The link between shoulder and elbow of a robot that carries 125 kg. Datum: shoulder axis in the robot's middle plane; arm upright, x forward, y left, z up.

Shoulder: a reducer's carrier at y −30, spigot 278, eighteen M16 on radius 118, six at 14° pitch about 0°, 120° and 240°; 21.5 kN m at peak.

Elbow, at z 1,280: a reducer's case, 320 across, bears at y −180 from the left with eighteen M12 on radius 174; 8 kN m at peak. It is filled with oil and must be reachable from the right.

A balancer pulls with up to 64 kN on a 45 mm pin at x −149, z −13. Its bearing, 63 wide, has y −150 to −215 for itself and a shim.

Four cables, up to 15 thick, come from the right above the shoulder and leave to the right below the elbow. A bracket for them sits on the foot's right face, y −245, with two M8 at x −64, z 237 and 263.

Two buffers end the elbow's travel, one facing forward and one back. Each is 30 by 60 and 20 high, and is held by an M8 at y −145, z 1,045. The mastering gauge needs a 6 mm hole in the foot's right face at x 100, z −80, and one in the top of the head at x 0, y −220. 300 a year.

Stiffness matters more than strength here, and cables need a way through, so the arm is a closed box. I cast it in ductile iron, lying on its side, with outer walls of about 24 or more.

At its slimmest it is 266 by 164. Even the full 21.5 kN m there, over some 1.1 million mm³, makes only about 20 MPa.

The foot is a fork with a 65 slot for the balancer's bearing. Its pin is held on both sides and isn't bent like a cantilever. The body leans over to the right on its way up, to bring the head behind the elbow reducer.

The cable windows lie in the side walls, near the neutral line of the main bending, where they cost little stiffness. They also carry the core in the mould.

The head is open to the right for a bolted cover, with an O-ring groove. Both reducer seats face left, so one set-up cuts them parallel and to size.

The model, in CadQuery:

```python
"""Lower arm."""

import math
import cadquery as cq

ARM_LENGTH = 1280
STOCK = 4  # machining allowance of the castings
DRAFT = 2
GROOVE_DEPTH = 3.1  # for an O-ring of 4 mm
PITCH = {6: 1, 8: 1.25, 12: 1.75, 16: 2}
SYNC, SYNC_DEPTH = 6, 8  # a reamed hole each side of every axis; the mastering gauge enters both only in the calibration pose
CENTRE = (0, 0)
WAY = {"+X": (1, 0, 0), "-X": (-1, 0, 0), "+Y": (0, 1, 0), "-Y": (0, -1, 0), "+Z": (0, 0, 1), "-Z": (0, 0, -1)}


def polar(r, angle, about=CENTRE):
    return (about[0] + r * math.cos(math.radians(angle)), about[1] + r * math.sin(math.radians(angle)))


def ring(r, count, about=CENTRE, start=None):
    """Evenly spaced points; without a start they straddle the first axis."""
    return [polar(r, (180 / count if start is None else start) + 360 * k / count, about) for k in range(count)]


def grid(us, vs):
    return [(u, v) for u in us for v in vs]


def oblong(u0, u1, v0, v1, r):
    return [(u0, v0, r), (u1, v0, r), (u1, v1, r), (u0, v1, r)]


# Shoulder reducer
CARRIER_R, CARRIER_BOLT_R, CARRIER_BOLT_ANGLES = 139, 118, (-35, -21, -7, 7, 21, 35)
# Elbow reducer
ELBOW_REDUCER_R, CASE_SCREW_R, CASE_SCREWS = 160, 174, 18

SHOULDER_FACE = -30
SHOULDER_SYNC = (100, -80)
CRANK_R, CRANK_ANGLE = 150, 185  # its dead point lies 9 degrees ahead of upright
CRANK_PIN = polar(CRANK_R, CRANK_ANGLE)
ARM_PARTING, ARM_WALL = -200, 24
ARM_ROWS = [(40, -160, 160, -238, -42), (200, -160, 182, -240, -40), (360, -160, 150, -251, -48), (530, -165, 112, -286, -98),
            (700, -168, 98, -320, -156), (880, -160, 108, -327, -160), (1040, -156, 135, -320, -163), (1210, -160, 160, -296, -186)]
FORK_SLOT, SLOT_TOP = (-150, -215), 175
FORK_PLATE = [(120, 310, 60), (200, 215, 90), (182, 55, 150), (100, -130, 110), (15, -180, 60), (-52, -156, 45), (-127, -222, 38),
              (-198, -18, 70), (-168, 120, 200), (-130, 310, 60)]
HUB_R, HEAD_R, HEAD_FACE, HEAD_BACK = 185, 198, -180, -305
HEAD = (0, ARM_LENGTH)
LOWER_WINDOW, UPPER_WINDOW = (-10, 420), (-15, 985)
FORK_FACE = FORK_SLOT[1] - 30
BRACKET_AT = (-36, 250)
BRACKET_SCREWS = [(BRACKET_AT[0] - 28, BRACKET_AT[1] + v) for v in (-13, 13)]
ELBOW_STOP_R, ELBOW_STOP_Y, ELBOW_LUG, ELBOW_DAMPER = 235, -145, 20, (30, 60)
ELBOW_DAMPER_AT = (ELBOW_STOP_Y, ARM_LENGTH - ELBOW_STOP_R)


def point(side, level, at=CENTRE):
    return {"X": (level, at[0], at[1]), "Y": (at[0], level, at[1]), "Z": (at[0], at[1], level)}[side[-1]]


def facing(side, level, at=CENTRE):
    return cq.Plane(origin=point(side, level, at), xDir=WAY["+Y" if side[-1] == "X" else "+X"], normal=WAY[side])


def outline(corners, plane="XZ", origin=(0, 0, 0)):
    """A polygon of corners (u, v) or (u, v, radius)."""
    arcs = []
    for before, corner, after in zip(corners[-1:] + corners[:-1], corners, corners[1:] + corners[:1]):
        if len(corner) < 3 or not corner[2]:
            arcs.append([corner[:2]])
            continue
        at, r = cq.Vector(corner[:2]), corner[2]
        a, b = (cq.Vector(before[:2]) - at).normalized(), (cq.Vector(after[:2]) - at).normalized()
        half = math.acos(a.dot(b)) / 2
        arcs.append([(p.x, p.y) for p in (at + a * (r / math.tan(half)), at + (a + b).normalized() * (r / math.sin(half) - r), at + b * (r / math.tan(half)))])
    sketch = cq.Workplane(plane, origin=origin).moveTo(*arcs[0][0])
    for i, arc in enumerate(arcs):
        if i:
            sketch = sketch.lineTo(*arc[0])
        if len(arc) == 3:
            sketch = sketch.threePointArc(arc[1], arc[2])
    return sketch.close()


def drafted(sketch, height, draft):
    """An extrusion that narrows toward its far end."""
    near = sketch.val()
    far = near.offset2D(-abs(height) * math.tan(math.radians(draft)), "intersection")[0]
    far = far.moved(cq.Location(sketch.plane.zDir * height))
    return cq.Workplane(obj=cq.Solid.makeLoft([near, far]))


def spun(profile, side, level=0, at=CENTRE):
    """A profile of (radius, height) or (radius, height, fillet), revolved."""
    return outline(profile).revolve(360, (0, 0, 0), (0, 1, 0)).val().moved(facing(side, level, at).location)


def rod(d, side, level, length, at=CENTRE):
    return cq.Workplane(facing(side, level, at)).circle(d / 2).extrude(length)


def together(solids):
    return cq.Workplane().newObject(solids)


def pad(side, level, at, d, inner=0):
    """A round face."""
    top = STOCK + 0.5
    return spun([(d / 2, 0), (d / 2, top), (inner / 2, top), (inner / 2, 0)], side, level, at)


def bore(side, level, at, d, depth, lead=1):
    r = d / 2
    return spun([(0, -depth), (r, -depth), (r, -lead), (r + lead + 0.2, 0.2), (0, 0.2)], side, level, at)


def groove(side, level, at, d, width, depth):
    return spun(oblong((d - width) / 2, (d + width) / 2, -depth, 0.2, 0), side, level, at)


def drilled(side, level, points, d, depth):
    """Through holes."""
    r = d / 2
    return [spun([(0, 0.3), (r, 0.3), (r, -depth - 1), (0, -depth - 1)], side, level, at) for at in points]


def tapped(side, level, points, d, depth):
    """Threads in blind holes, with the pilot drill's end below them."""
    r, pilot, deep = d / 2, round(d - PITCH[d] + 0.001, 1), depth + 2 * PITCH[d]
    profile = [(0, 0.3), (r, 0.3), (r, -depth), (pilot / 2, -depth), (pilot / 2, -deep), (0, -deep - 0.182 * pilot)]
    return [spun(profile, side, level, at) for at in points]


def sync_hole(side, level, at):
    """Reamed right down to the drill's point."""
    r = SYNC / 2
    return spun([(0, 0.3), (r, 0.3), (r, -SYNC_DEPTH), (0, -SYNC_DEPTH - 0.3 * (SYNC - 0.25))], side, level, at)


ELBOW_O_RING = 308


def arm_section(z, x0, x1, y0, y1, fullness=4.5):
    """A rounded box section of the lower arm, widest at the parting and drafted away from it."""
    x, half, edges = (x0 + x1) / 2, (x1 - x0) / 2, []
    for high in (y1 - ARM_PARTING, y0 - ARM_PARTING):
        lean = math.tan(math.radians(DRAFT + 1)) * abs(high)
        fine = []
        for k in range(401):
            t = k * math.pi / 400
            r = math.sin(t) ** (2 / fullness) if 0 < k < 400 else 0
            across = math.copysign(abs(math.cos(t)) ** (2 / fullness), math.cos(t))
            fine.append(cq.Vector(x + (half - lean * r) * across, ARM_PARTING + high * r, z))
        run = [0]
        for a, b in zip(fine, fine[1:]):
            run.append(run[-1] + (b - a).Length)
        points = [fine[0]]
        for k in range(1, 12):
            s = run[-1] * k / 12
            i = max(j for j, length in enumerate(run) if length <= s)
            points.append(fine[i] + (fine[i + 1] - fine[i]) * ((s - run[i]) / (run[i + 1] - run[i])))
        points.append(fine[-1])
        ways = [cq.Vector(-lean, way * high, 0).normalized() * (run[-1] / 12) for way in (1, -1)]
        edges.append(cq.Edge.makeSpline(points, tangents=ways, parameters=list(range(13)), scale=False))
    return cq.Wire.assembleEdges(edges)


PIN_SEAT, ARM_BOSSES = -242, -332
ARM_CLAMPING_HOLES = grid((-90, 110), (230,)) + grid((-70, 50), (300,)) + grid((-95, 35), (760, 900))


def lower_arm_shape():
    face = SHOULDER_FACE + 6 + STOCK
    hub = spun([(0, FORK_SLOT[0] - 12), (HUB_R + 3, FORK_SLOT[0] - 12), (HUB_R - 2, face - 12, 12), (160, face - 8), (157, face), (135, face),
                (133, face - 6), (70, face - 6), (66, face - 13), (0, face - 13)], "+Y")
    plate = drafted(outline(FORK_PLATE, "XZ", (0, FORK_SLOT[1] + 8, 0)), 38, DRAFT).faces("<Y").edges().fillet(7)
    bosses = [spun([(0, 0), (18, 0), (24, -24), (0, -24)], "-Y", ARM_BOSSES, at) for at in ARM_CLAMPING_HOLES if at[1] > 700]  # it lies on these in the mill
    head = spun([(0, HEAD_BACK - STOCK), (HEAD_R - 10, HEAD_BACK - STOCK), (HEAD_R - 3, HEAD_BACK + 12, 10), (HEAD_R, ARM_PARTING),
                 (HEAD_R - 1, HEAD_FACE + STOCK), (0, HEAD_FACE + STOCK)], "+Y", 0, HEAD)
    (y, z), (width, length) = ELBOW_DAMPER_AT, ELBOW_DAMPER
    lug = outline(oblong(-ELBOW_LUG - 0.3, ELBOW_LUG + 0.3, z - length / 2 - 2, z + length / 2 + 2, 4), "XZ", (0, y - width, 0))
    return (
        cq.Workplane(obj=cq.Solid.makeLoft([arm_section(*row) for row in ARM_ROWS]))
        .union(hub)
        .union(plate)
        .union(together(bosses))
        .cut(rod(2 * HEAD_R - 3, "+Y", HEAD_FACE + STOCK - 1, 60, HEAD))
        .cut(spun([(0, 0), (HEAD_R - 8, 0), (HEAD_R + 40, 30), (0, 30)], "-Y", HEAD_BACK + 2, HEAD))
        .union(head)
        .cut(spun([(HEAD_R - 4, 0), (HEAD_R + 4, 0), (HEAD_R + 24, 30), (HEAD_R - 7, 30)], "+Y", HEAD_FACE - 2, HEAD))
        .union(drafted(lug, -1.5 * width, 1.1))
    )


def fork_slot(grow=0):
    return outline([(FORK_SLOT[0] + grow, -260), (FORK_SLOT[0] + grow, SLOT_TOP + grow, 28 + grow), (FORK_SLOT[1] - 3 * grow, SLOT_TOP + grow, 28),
                    (FORK_SLOT[1] - 3 * grow, -260)], "YZ", (-260, 0, 0)).extrude(520)


def arm_windows():
    """The harness goes in and out on the right; the window on the left is a hand hole. Their cores carry the main core."""
    slot = cq.Workplane("XY").slot2D(124, 84, 90).extrude(130, taper=3).val()
    slots = [slot.moved(facing("-Y", level, at).location) for at, level in ((LOWER_WINDOW, -205), (UPPER_WINDOW, -255))]
    far_r = 42 - 130 * math.tan(math.radians(3))
    return [*slots, spun([(0, 0), (42, 0), (far_r, 130), (0, 130)], "+Y", -215, (UPPER_WINDOW[0], UPPER_WINDOW[1] - 25))]


def lower_arm_room():
    w = ARM_WALL
    sections = [outline(oblong(x0 + w + 4, x1 - w - 4, y0 + w, y1 - w - 2, 48), "XY", (0, 0, z)).val() for z, x0, x1, y0, y1 in ARM_ROWS[:-1]]
    eye = cq.Workplane("XZ", origin=(CRANK_PIN[0], -140, CRANK_PIN[1])).circle(42).extrude(-32).faces(">Y").edges().fillet(8)
    return (
        cq.Workplane(obj=cq.Solid.makeLoft(sections))
        .union(outline(oblong(-124, 103, -282, -202, 35), "XY", (0, 0, 1000)).extrude(200))
        .cut(rod(2 * HEAD_R - 6, "-Y", 0, 400, HEAD))
        .union(spun([(0, -131), (HUB_R - w, -131, 12), (HUB_R - w, -74, 12), (0, -74)], "+Y"))
        .cut(rod(2 * CARRIER_R, "+Y", -73, 40))
        .cut(eye)
        .cut(fork_slot(18))
        .union(rod(150, "+Y", -160, 50))
        .union(fork_slot())
    )


def arm_head_room():
    r = ELBOW_REDUCER_R - STOCK
    return spun([(0, HEAD_BACK - 45), (141, HEAD_BACK - 45), (144, HEAD_BACK + 26), (170, HEAD_BACK + 34, 8), (170, HEAD_FACE - 44, 6), (r, HEAD_FACE - 34), (r, HEAD_FACE + STOCK),
                 (r - 2, HEAD_FACE + 45), (0, HEAD_FACE + 45)], "+Y", 0, HEAD)


faces = [
    pad("+Y", SHOULDER_FACE + 6, CENTRE, 324, 250),  # hub face
    pad("+Y", HEAD_FACE, HEAD, 2 * HEAD_R + 2, 270),  # head face
    pad("-Y", HEAD_BACK, HEAD, 2 * HEAD_R - 10, 255),  # cover face
    pad("-Y", PIN_SEAT, CRANK_PIN, 92),  # seat of the pin's head
]
bores = [
    bore("+Y", SHOULDER_FACE + 6, CENTRE, 2 * CARRIER_R, 6),  # carrier seat
    bore("+Y", HEAD_FACE, HEAD, 2 * ELBOW_REDUCER_R, 42),  # elbow reducer seat
    groove("-Y", HEAD_BACK, HEAD, ELBOW_O_RING - 1, 5, GROOVE_DEPTH),  # O-ring groove
    bore("-Y", PIN_SEAT, CRANK_PIN, 45, 124),  # pin seats
]
carrier_holes = [polar(CARRIER_BOLT_R, post + a) for post in (0, 120, 240) for a in CARRIER_BOLT_ANGLES]
holes = [
    *drilled("-Y", ARM_BOSSES, ARM_CLAMPING_HOLES, 9, 120),  # clamping holes
    *drilled("+Y", -36, ARM_CLAMPING_HOLES[:4], 9, 60),
    *drilled("+Y", -110, ARM_CLAMPING_HOLES[4:], 9, 100),
    *tapped("+Y", SHOULDER_FACE, carrier_holes, 16, 31),  # carrier bolts
    *tapped("+Y", HEAD_FACE, ring(CASE_SCREW_R, CASE_SCREWS, HEAD), 12, 24),  # elbow case screws
    *tapped("-Y", HEAD_BACK, ring(168, 8, HEAD), 8, 18),  # cover screws
    *tapped("-Y", PIN_SEAT, ring(30.5, 3, CRANK_PIN, CRANK_ANGLE - 180), 6, 12),  # pin screws
    *drilled("+X", ELBOW_LUG + 1, [ELBOW_DAMPER_AT], 8, 2 * ELBOW_LUG + 2),  # damper screws
    *tapped("-Y", FORK_FACE, BRACKET_SCREWS, 8, 14),  # bracket screws
    sync_hole("-Y", FORK_FACE, SHOULDER_SYNC),
    sync_hole("+Z", ARM_LENGTH + HEAD_R, (0, ARM_PARTING - 20)),
]

result = (
    lower_arm_shape()
    .cut(lower_arm_room())
    .cut(together(arm_windows()))
    .cut(arm_head_room())
    .cut(together(faces))
    .cut(together(bores))
    .cut(together(holes))
)
```
